- Main arm of a 180 kg palletizing robot, leaning from 42° back to 85° forward. Datum: shoulder axis, y across, z up the arm.
- Reducer drives it at y = 175: pilot 325 mm, 40 mm deep, sixteen M12 on 347 mm.
- A crank's shaft turns in it on the same axis, on two 50 x 80 x 20 taper bearings, 6 mm apart, between y = −85 and −5.
- Elbow shaft at z = 1,280: 80 mm seat at y = 112 to 151, 60 mm at −128 to −98. The forearm, 192 mm wide there (y = ±96), turns between.
- Turret cheeks at y = ±208.
- Two buffers, 70 x 55 x 85 mm, 230 mm from the axis, must meet a turret lug at the ends of the swing. The lug lies ahead of the axis, 36° to 60° below level, at y = 130 to 208.
- The crank and the forearm's tail reach back, parallel, with their pins 500 mm from shoulder and elbow. Two more buffers, 140 x 60 x 55 mm, on the arm's back must stop them at 70° from square to the arm: a prong of the crank meets the lower one, a prong of the tail the upper.
- Four lines of 8 to 10 mm run from shoulder to elbow, safe from knocks.
- Loads: 11,000 N m drive peak; up to 70 kN at the elbow, nearly along the arm.
- 200 a year.

Shocks and 200 a year point to ductile iron, sand cast with a core. The core makes the arm a closed box, which is stiff in bending and twist and hides the lines. It is 257 mm wide and about 265 mm deep above the hub, with walls from 11 mm; only the near one thins to 9 mm, just below the fork. The drive's peak stresses that box by only about 11,000,000 / 887,000 = 12 MPa, so stiffness sets the section.

The lines enter by a 130 x 68 mm window at the foot and leave by one of 58 x 90 mm below the elbow.

At the shoulder a round hub takes the reducer on the far side, and a separate ear holds the crank's bearings. The top is a fork: the far ear has the 80 mm bore, so the whole shaft enters from that side, and the near ear has 60 mm. Two buttresses on the hub carry the swing buffers. They are cast on, so a stop's blow goes straight into the hub. Two pads on the arm's back carry the fold buffers.

CAD program (CadQuery, mm):

```python
"""Lower arm."""

import math
import cadquery as cq

LOWER_ARM = 1280
CRANK = 500
AXIS_2 = (-42, 85)
FOLD = 70  # crank and forearm stay within this angle of square to the arm
DRAFT_ANGLE = 1.1
DRAFT = math.tan(math.radians(DRAFT_ANGLE))
FIT = 0.04  # play; half of it widens the bore for the crank's bearings
GRIP = 0.04
GROOVE_DEEP = 2.3
LEAD = 0.8  # lead-in of bores and shafts
EDGE = 3  # round on the edge of a boss
HUB = "hub"  # in an outline: an arc about this point, where a plain entry is a rounded corner
PITCH = {3: 0.5, 4: 0.7, 5: 0.8, 6: 1, 8: 1.25, 10: 1.5, 12: 1.75, 16: 2}
TAP_DRILL = {3: 2.5, 4: 3.3, 5: 4.2, 6: 5, 8: 6.8, 10: 8.5, 12: 10.2, 16: 14}
WITNESS = (6, 3)  # drilled marks, which stand in line across a joint at its zero


def up(x=0, y=0, z=0):
    """A place on a face that looks up; down, near (-y), far (+y) and front (+x) likewise."""
    return cq.Location((x, y, z))


def down(x=0, y=0, z=0):
    return cq.Location((x, y, z), (1, 0, 0), 180)


def near(x=0, y=0, z=0):
    return cq.Location((x, y, z), (1, 0, 0), 90)


def far(x=0, y=0, z=0):
    return cq.Location((x, y, z), (1, 0, 0), -90)


def front(x=0, y=0, z=0):
    return cq.Location((x, y, z), (0, 1, 0), 90)


def spun(angle):
    """A turn about z."""
    return cq.Location((0, 0, 0), (0, 0, 1), angle)


def polar(r, angle):
    return r * math.cos(math.radians(angle)), r * math.sin(math.radians(angle))


def box(x0, y0, x1, y1, r=0):
    return [(x0, y0, r), (x1, y0, r), (x1, y1, r), (x0, y1, r)]


def centred(long, wide, r=0):
    return box(-long / 2, -wide / 2, long / 2, wide / 2, r)


def ring(at, count, circle, start=0):
    """Places evenly spaced on a pitch circle."""
    return [at * up(*polar(circle / 2, start + 360 * k / count)) for k in range(count)]


def radial(at, r, angle):
    """A place on a cylinder about z, looking outward."""
    return at * spun(angle) * front(r)


def pad_seat(at, face, middle, start, y):
    """A place on the face of a pad that looks along -x of a side view, and is drafted from y = start on."""
    return at * cq.Location((face + (y - start) * DRAFT, middle, -y), (0, 1, 0), -90 - DRAFT_ANGLE)


TAPER_50, TAPER_60 = (50, 80, 20), (60, 95, 23)  # 32010, 32012: bore, outside, width
SEAT_50 = TAPER_50[1] - GRIP
PORT_PLUG = (10, 1, 8, 5)
BUFFER, BUFFER_SCREWS, BUFFER_TAP = (140, 60, 55), [(-40, 0), (40, 0)], (8, 18)  # fold buffer: it lies along the prong that meets it
BLOCK = (70, 55, 85)
BLOCK_SCREWS = [(-18, 0), (18, 0)]
CASE_D = 325
CASE_FACE = 90
CASE_END = 130
CASE_SCREWS = (16, 347, 11.25)
GAP = 208
FAR_FACE = 275
STOP_ANGLES = (-60, -36)
STOP_Y = (130, GAP + 20)
WITNESS_ANGLE = 120  # of the marks of axis 2, with the arm upright
ARM_NEAR, ARM_HALF, ARM_WALL, ARM_TOP = -133, 124, 11, 1148
NEAR_EAR, FAR_EAR, EAR_R = (-128, -99), (120, 151), 63
EAR_SEATS = [near(0, NEAR_EAR[0], LOWER_ARM), far(0, FAR_EAR[1], LOWER_ARM)]
ARM_SIDE = [(0, 0, 74, HUB), (220, 72, 10), (215, 330, 1500), (169, 850, 3200), (0, LOWER_ARM, 76, HUB), (-22, 680, 4800)]
ARM_FRONT = [(ARM_NEAR, -150, 0), (ARM_HALF, -150, 0), (ARM_HALF, 930, 400), (FAR_EAR[1] - 2, 1160, 400), (FAR_EAR[1] - 2, 1400, 0), (NEAR_EAR[0] + 2, 1400, 0), (NEAR_EAR[0] + 2, 1160, 300), (ARM_NEAR, 1050, 300)]
ARM_ROOM = [(-50, 135, 20), (205, 135, 20), (202, 330, 1500), (172, 700, 2000), (139, 925, 200), (46, 1135, 25), (-50, 1135, 15), (-10, 680, 4500)]
ARM_FORK = [(-150, ARM_TOP, 0), (54, ARM_TOP, 35), (158, 925, 200), (200, 700, 0), (300, 700, 0), (300, 1450, 0), (-150, 1450, 0)]
HUB_R, HUB_IN, HUB_FACE, STUB_EAR = 198, 88, FAR_FACE - 10 - CASE_FACE, (-85, -5)
ARM_HUB = [(0, 0, HUB_R, HUB), (217, 100, 60), (209, 290, 10), (-25, 290, 10), (-40, 196, 40)]
EAR_POCKET = [(-58, 20, 8), (62, -28, 8), (200, 78, 10), (200, 112, 10), (-54, 112, 10)]
HUB_POCKET = [(0, 0, HUB_R - 20, HUB), (180, 20, 14), (-180, 20, 14)]
ARM_RELIEF = [(0, 85), (228, 85, 24), (252, 70, 12), (292, 146, 16), (322, 133.5, 40), (345, 134), (345, 160), (0, 160)]  # radius and -y of the sweep that clears the crank
HUB_BORE, HUB_TAP = [(CASE_D, CASE_END - CASE_FACE + 2)], (12, 24)
HUB_GROOVE = (CASE_D + 7.5, GROOVE_DEEP)  # O-ring seat in the mouth of the bore
HUB_PADS, HUB_PAD_TAP = [near(106, 100, -58), near(92, 102, -82)], (10, 10)  # the first is the grease inlet of axis 2, on the reducer's gear side
HUB_PORT_DEPTH = HUB_FACE - HUB_BORE[0][1] - HUB_PADS[0].toTuple()[0][1] + 1
ARM_WITNESS = radial(near(y=HUB_FACE - 10), HUB_R - 2.5, WITNESS_ANGLE)
ARM_WINDOWS = [(up(50, 34, 122), centred(130, 68, 30)), (down(z=ARM_TOP), centred(58, 90, 25))]
ARM_PAD = box(-62, 255, -30, 323, 3)
BLOCK_R, BLOCK_Y, BUTTRESS_Y, BUTTRESS_CLEAR, BUTTRESS_TIP = 230, 167, (HUB_IN + 4, GAP - 4), 204, 144
BUTTRESS_FACE = BLOCK[2] - (STOP_Y[1] - BUTTRESS_Y[0]) * DRAFT
BUTTRESS = [(BUTTRESS_FACE, 165, 4), (172, 62, 4), (184, 70, 4), (BUTTRESS_FACE + 26, 260, 10), (BUTTRESS_FACE, 260, 3)]
BUTTRESSES = [(near() * spun(angle + lean - 90 * way), way) for angle, lean, way in zip(STOP_ANGLES, AXIS_2, (1, -1))]
BLOCK_SEATS = [pad_seat(at, BUTTRESS_FACE, way * BLOCK_R, BUTTRESS_Y[0], BLOCK_Y) for at, way in BUTTRESSES]
PRONG_Y, PRONG_R, (FOLD_X, FOLD_Z) = (0, 92), (64.5, 59), polar(CRANK, 180 - FOLD)
BUFFER_Z, BUFFER_PAD_HALF, BUFFER_DRILL = FOLD_Z - 45, BUFFER[0] / 2 + 4, 36  # from shoulder and elbow; the screws' holes are drilled through the wall
BUFFER_PADS = [(FOLD_X + r + BUFFER[2] - 1, z) for r, z in zip(PRONG_R, (BUFFER_Z, LOWER_ARM - BUFFER_Z))]
BUFFER_SEATS = [pad_seat(near(), face, z, PRONG_Y[0], PRONG_Y[1] - BUFFER[1] / 2 - 2) * spun(90) for face, z in BUFFER_PADS]
BUFFER_HOLES = [seat * up(x, y) for seat in BUFFER_SEATS for x, y in BUFFER_SCREWS]
BLOCK_HOLES = [seat * up(x, y) for seat in BLOCK_SEATS for x, y in BLOCK_SCREWS]
STUB_BORE = [(TAPER_50[1] + FIT / 2, STUB_EAR[1] - STUB_EAR[0] - 10), (SEAT_50, STUB_EAR[1] - STUB_EAR[0])]  # the cups can slide, as the two reducers set the gap between crank and arm
ELBOW_SEAT = 80
EAR_INSIDE, EAR_PAD_R = far(0, NEAR_EAR[1] + 1, LOWER_ARM), 39  # the shaft's nut clamps it to the near ear
EAR_BORE = [(ELBOW_SEAT, FAR_EAR[1]), (TAPER_60[0], FAR_EAR[1] - NEAR_EAR[0])]


def arcs(corners):
    """An anticlockwise outline as arcs (centre, signed radius, first and last outward angle); tangents join them."""
    hubs = [c[2] if len(c) > 3 else 0 for c in corners]
    normals = [math.atan2(b[1] - a[1], b[0] - a[0]) - math.acos((ra - rb) / math.dist(a[:2], b[:2]))
               for a, b, ra, rb in zip(corners, corners[1:] + corners[:1], hubs, hubs[1:] + hubs[:1])]
    found = []
    for corner, hub, first, last in zip(corners, hubs, normals[-1:] + normals, normals):
        turn = (last - first + math.pi) % math.tau - math.pi
        point = cq.Vector(corner[0], corner[1], 0)
        if hub:
            found.append((point, hub, first, first + turn % math.tau))
        else:
            r, middle = math.copysign(corner[2] if len(corner) > 2 else 0, turn), first + turn / 2
            found.append((point - cq.Vector(math.cos(middle), math.sin(middle), 0) * (r / math.cos(turn / 2)), r, first, first + turn))
    return found


def outline(corners, inset=0):
    """The wire of an outline. A corner that the inset would use up keeps a small radius."""
    runs = []
    for centre, r, first, last in arcs(corners):
        middle, left = (first + last) / 2, r - inset
        kept = math.copysign(max(left * math.copysign(1, r), 1), r) if r else 0
        centre = centre + cq.Vector(math.cos(middle), math.sin(middle), 0) * ((left - kept) / math.cos((last - first) / 2))
        runs.append([centre + cq.Vector(math.cos(t), math.sin(t), 0) * kept for t in (first, middle, last)])
    edges = []
    for run, following in zip(runs, runs[1:] + runs[:1]):
        if (run[0] - run[2]).Length > 1e-6:
            edges.append(cq.Edge.makeThreePointArc(*run))
        edges.append(cq.Edge.makeLine(run[2], following[0]))
    return cq.Wire.assembleEdges(edges)


def turned(points):
    """A half section (radius, height, corner radius if any), turned about z."""
    return cq.Solid.revolve(outline(points).moved(near()), [], 360, cq.Vector(0, 0, 0), cq.Vector(0, 0, 1))


def drafted(corners, *levels, at=near(), draft=DRAFT, grow=0):
    """An outline drawn out along z of a place, full size at the first level and drafted toward the others."""
    return cq.Solid.makeLoft([outline(corners, abs(z - levels[0]) * draft - grow).moved(at * up(z=z)) for z in sorted(levels)], True)


def side(corners, *ys, draft=DRAFT, grow=0):
    """A side outline (x, z) drawn out across y."""
    return drafted(corners, *(-y for y in ys), draft=draft, grow=grow)


def rounded(solid, r):
    """A side outline's solid with rounds about both of its ends."""
    return cq.Workplane(obj=solid).faces("|Y").edges().fillet(r).val()


def boss(at, r, height, edge=0, stock=0):
    """A drafted round boss that ends at a place. With stock it stands higher, and its edge is left for the cutter."""
    return turned([(0, -height), (r + height * DRAFT, -height), (r - stock * DRAFT, stock, 0 if stock else edge), (0, stock)]).moved(at)


def bore(steps, lead=LEAD):
    """Steps (diameter, depth) sunk into a face, with a lead-in at the mouth."""
    points, top = [(0, 0), (steps[0][0] / 2 + lead, 0)], -lead
    for d, depth in steps:
        points += [(d / 2, top), (d / 2, -depth)]
        top = -depth
    return turned(list(dict.fromkeys([*points, (0, top)]))[::-1])


def spot_face(d):
    """A flat for a screw's head or a plug, cut down to a place."""
    return turned(box(0, 0, d / 2, 10))


def drill_depth(m, depth):
    return depth + 2 * PITCH[m]


def tapped(m, depth):
    """A blind tapped hole, with the end of its drilled hole."""
    r, end = TAP_DRILL[m] / 2, drill_depth(m, depth)
    return turned([(0, -end - r * math.tan(math.radians(20))), (r, -end), (r, -depth), (m / 2, -depth), (m / 2, 0), (0, 0)])


def drilled(d, depth):
    """A plain hole."""
    return turned([(0, -depth), (d / 2, -depth), (d / 2, 0), (0, 0)])


def grease_port(plug, depth):
    """A drilled grease way, tapped at its mouth for a DIN 906 plug."""
    m, pitch, length, _ = plug
    return turned([(0, -depth), ((m - pitch) / 2, -depth), ((m - pitch) / 2, -length - 3), (m / 2, -length - 3), (m / 2, 0), (0, 0)])


def placed(solid, places):
    """Copies of a solid, one at each place."""
    return cq.Workplane().newObject([solid.moved(place) for place in places])


def lower_arm_blank():
    front_view = outline(ARM_FRONT).moved(cq.Plane.named("YZ", (-200, 0, 0)).location)
    bead = turned([(0, 100), (330, 100), (330, 131), (284, 155), (0, 155)]).moved(near())
    arm = (
        cq.Workplane(obj=side(ARM_SIDE, 0, ARM_NEAR - 10, FAR_EAR[1] + 10, grow=2))
        .intersect(cq.Workplane(obj=cq.Solid.extrudeLinear(front_view, [], cq.Vector(500, 0, 0))))
        .edges("not |X")
        .filter(lambda e: abs(e.Center().y) > 100)  # the outlines of the near and far faces
        .fillet(10)
        .union(cq.Workplane(obj=bead.intersect(side(ARM_SIDE, -100, -155, grow=-1))))
        .cut(turned(ARM_RELIEF).moved(near()))
        .union(cq.Workplane(obj=rounded(side(ARM_HUB, HUB_IN, ARM_HALF - 1), 8)))
        .union(boss(far(y=HUB_FACE), HUB_R - 3, HUB_FACE - ARM_HALF + 12))
    )
    for seat in EAR_SEATS:
        arm = arm.union(boss(seat, EAR_R, 12))
    arm = arm.union(side(ARM_PAD, 0, -108))
    for at, way in BUTTRESSES:
        buttress = drafted([(x, way * y, r) for x, y, r in BUTTRESS[::way]], *(-y for y in BUTTRESS_Y), at=at)
        tip = drafted(box(BUTTRESS_FACE, -BUTTRESS_TIP, HUB_R, BUTTRESS_TIP), -GAP, 3 - HUB_FACE, at=at)  # past the hub's face it ends blunt, so that it fills
        clear = turned([(0, 0), (BUTTRESS_CLEAR, 0), (BUTTRESS_CLEAR + 1, 40), (0, 40)]).moved(far(y=HUB_FACE - 3))
        arm = arm.union(cq.Workplane(obj=buttress).cut(tip).cut(clear))
    for face, z in BUFFER_PADS:
        arm = arm.union(side(box(face, z - BUFFER_PAD_HALF, -20, z + BUFFER_PAD_HALF, 3), *PRONG_Y))
    return arm


def lower_arm_rooms():
    """The hollow with its cable ways, the fork at the elbow, and the gap between the hub and the ear of the crank's bearings."""
    inner = ARM_HALF - ARM_WALL
    hollow = rounded(side(ARM_ROOM, 0, ARM_NEAR + ARM_WALL + 3, inner), 10).cut(
        turned([(0, 56), (262, 56, 14), (305, 125), (305, 160), (0, 160)]).moved(near()))
    fork = side(ARM_FORK, NEAR_EAR[1], FAR_EAR[0], draft=0).cut(
        boss(near(0, -NEAR_EAR[1], LOWER_ARM), 56, 30, EDGE), boss(EAR_INSIDE, EAR_PAD_R, 4, stock=4))
    gap = side([(-230, -230, 0), (300, -230, 0), (300, 82, 0), (200, 82, 30), (150, 122, 60), (-230, 122, 0)], STUB_EAR[1], HUB_IN + 1, draft=0)
    hub_pocket = rounded(side(HUB_POCKET, HUB_IN - 20, HUB_IN + 22, draft=0.1), 9).cut(*[boss(place, 13, 14, EDGE) for place in HUB_PADS])
    ear_pocket = side(EAR_POCKET, STUB_EAR[1] + 5, STUB_EAR[1] - 42).cut(boss(far(y=STUB_EAR[1] + 8), 55, 60))
    windows = [drafted(window, -20, 40, at=at, draft=0) for at, window in ARM_WINDOWS]
    return cq.Workplane().newObject([hollow, fork, gap, hub_pocket, ear_pocket, *windows])


arm = (
    lower_arm_blank()
    .cut(lower_arm_rooms())
    .cut(bore([HUB_GROOVE, *HUB_BORE], lead=0).moved(far(y=HUB_FACE)))
    .cut(placed(tapped(*HUB_TAP), ring(far(y=HUB_FACE), *CASE_SCREWS)))
    .cut(bore(STUB_BORE).moved(near(y=STUB_EAR[0])))
    .cut(bore(EAR_BORE).moved(EAR_SEATS[1]))
    .cut(spot_face(2 * EAR_PAD_R + 4).moved(EAR_INSIDE))
    .cut(grease_port(PORT_PLUG, HUB_PORT_DEPTH).moved(HUB_PADS[0]))
    .cut(tapped(*HUB_PAD_TAP).moved(HUB_PADS[1]))
    .cut(placed(tapped(*BUFFER_TAP), BUFFER_HOLES + BLOCK_HOLES))
    .cut(placed(drilled(TAP_DRILL[BUFFER_TAP[0]], BUFFER_DRILL), BUFFER_HOLES))
    .cut(drilled(*WITNESS).moved(ARM_WITNESS))
)

result = arm
```
